350 A of welding current has to get off a turning spindle before it reaches the bearings. Your part takes it from the spindle's flange and gives it to two carbon brushes. Datum is the flange's lower face. The flange is 125 mm across and 18 mm thick, with three countersunk M6 holes on a 100 mm circle for screws 30 mm long. Below it the shaft is 80 mm, and a collar follows on it 30 mm down. The brushes are 20 mm wide and 25 mm high, stand 3 to 28 mm below the flange, and are shaped to your rim. Their holder's front is 64 mm from the axis. Speed is at most 6 rpm, in a dusty shop but under a cover. One per machine, 150 a year.

Copper is the obvious material: it carries the current with hardly any heat, and at 120 mm across the rim passes the brushes at only 2.3 m/min, so its softness matters little. It is turned from thick copper tube, which saves boring out a solid bar.

The rim is 120 mm, which leaves 4 mm to the brush holder. At 30 mm high it fills the space to the collar and keeps the brushes 1 and 2 mm inside its chamfered edges. The section is 20 x 30 mm, so even half the current running round each side makes only 175 / 600 = 0.3 A/mm².

Current enters by the flat upper face, which three M6 screws pull against the flange. Their threads are 14 mm deep, for about 12 mm of screw. The 80.1 mm bore slides on the shaft.

The part in FreeCAD (millimetres):

```python
"""Return ring. Its lower face is z = 0; its upper face, z = 30, lies against the flange, the brief's datum."""

import math
import FreeCAD as App
import Part
from FreeCAD import Vector

Z = Vector(0, 0, 1)
PITCH = {3: 0.5, 4: 0.7, 5: 0.8, 6: 1, 8: 1.25, 10: 1.5, 12: 1.75, 16: 2}  # ISO 261 coarse threads
SEAL_BORE = 80
RING_D, RING_H, RING_SCREW_PCD = 120, 30, 100


def circle(d, count, phase=0):
    turns = [math.radians(phase + k * 360 / count) for k in range(count)]
    return [(d / 2 * math.cos(a), d / 2 * math.sin(a)) for a in turns]


def level(points, z):
    return [Vector(x, y, z) for x, y in points]


def tap(body, points, into, d, depth):
    """A tapped hole; a blind one is drilled three pitches deeper than its thread."""
    pitch = PITCH[d]
    core, floor = d - pitch, depth + 3 * pitch
    drill_point = core / 2 / math.tan(math.radians(59))
    cutters = []
    for p in points:
        cutters += [
            Part.makeCylinder(d / 2, depth, p, into),
            Part.makeCylinder(core / 2, floor - depth, p + into * depth, into),
            Part.makeCone(core / 2, 0, drill_point, p + into * floor, into),
        ]
    return body.cut(cutters[0].multiFuse(cutters[1:]))


RING_SCREWS = circle(RING_SCREW_PCD, 3, 30)


def make_return_ring():  # the current enters by its upper face
    ring = Part.makeCylinder(RING_D / 2, RING_H)
    ring = ring.cut(Part.makeCylinder((SEAL_BORE + 0.1) / 2, RING_H))
    ring = ring.makeChamfer(1, [e for e in ring.Edges if isinstance(e.Curve, Part.Circle)])
    return tap(ring, level(RING_SCREWS, RING_H), -Z, 6, 14)


result = make_return_ring()
Part.show(result)
```
